Each phase of a feeder module for two motor starters needs one rail of metal to spread 63 A from the infeed on the right. A module has three, 12 apart, so 120,000 are needed a year.

Positions are from the module's middle, depths from its front face:
- Slotted supports, 1.5 wide, at ±7.5 and ±33. They fix the thickness at 2 and the back edge at depth 25.
- Beyond ±40 the back edge must stay at depth 24 or less, for creepage to the earthed panel. On the right an insulating shield stands behind the bars from 40.2 outwards, with its front at depth 23.35, coming forward to 23.2 at the bar's end, and the bar must clear it.
- Two branch conductors, 1.5 thick, come from the front, one per starter at ±22.5. By phase they stand 7.6 left, central or 7.6 right of these points, and must be located for welding.
- A 12 wide link is welded underneath, centred 54.5 to the right.
- A plug grips the left end, which stops between 42 and 44.
- Fault peak 17 kA in neighbouring phases.

Conductivity decides the material: tinned copper ETP. A flat blank stamped from 2 mm strip needs no bending.

At 10 wide the section is 20 mm². Six notches in the front edge, 1.6 wide and 0.8 deep, place the branches. They leave 18.4 mm², or 3.4 A/mm² at 63 A. Only two notches are used on any one bar, but with all six the same part serves every phase.

Beyond the outer supports both ends step 2 forwards, to depth 13 to 23, away from the panel. The step in the back edge is shifted 2.5 outwards, which keeps the full 10 width through the slope.

In a fault the bars push each other with 0.2 × 17² / 12 = 4.8 N/mm. Over 25.5 between supports this gives about 64 MPa at a notch. The right end is worse off: it overhangs the outer support by 21.5 to the link's middle. Taken as free, it bends with 4.8 × 21.5² / 2 = 1110 N·mm, or about 166 MPa at the support, so the strip should be at least half hard, with a yield strength of 180 MPa or more. The bar is 103.8 long and ends flush with the link.

CAD program (build123d, mm):

```python
"""Busbar."""

from build123d import *

PLAY = 0.1
SLOT = 22.5
SLOTS = [(-SLOT, 0), (SLOT, 0)]
TROUGH_FLOOR = 25
POLE = 7.6
BAR_T = 2
BAR_W = 10
BAR_X = (-43.3, 60.5)
CRANK = 2
CRANK_X = (33, 37)
BAR_Y = TROUGH_FLOOR - BAR_W
BRANCH_T = 1.5
FORK_SEAT = 0.8


def poly(*corners, mode=Mode.ADD):
    Polygon(*corners, align=None, mode=mode)


def busbar_outline():
    """Corners as (x, y, radius). Both ends are cranked away from the panel, and notches place the branches' forks."""
    def edge(y, shift):
        near, far = (x + shift for x in CRANK_X)
        return [(x, y - CRANK * (abs(x) > near), BAR_T / 2) for x in (BAR_X[0], -far, -near, near, far, BAR_X[1])]
    notches = [(x + pole + side * (BRANCH_T + PLAY) / 2, BAR_Y + depth, 0.3) for x, _ in SLOTS for pole in (-POLE, 0, POLE)
               for side, depth in ((-1, 0), (-1, FORK_SEAT), (1, FORK_SEAT), (1, 0))]
    front = edge(BAR_Y, 0)
    return front[:3] + notches + front[3:] + edge(TROUGH_FLOOR, 2.5)[::-1]


corners = busbar_outline()
thickness = BAR_T

with BuildPart() as p:
    with BuildSketch() as s:
        poly(*[(u, v) for u, v, _ in corners])
        for u, v, radius in corners:
            fillet(s.vertices().sort_by_distance((u, v))[0], radius)
    extrude(amount=thickness)

result = p.part
```
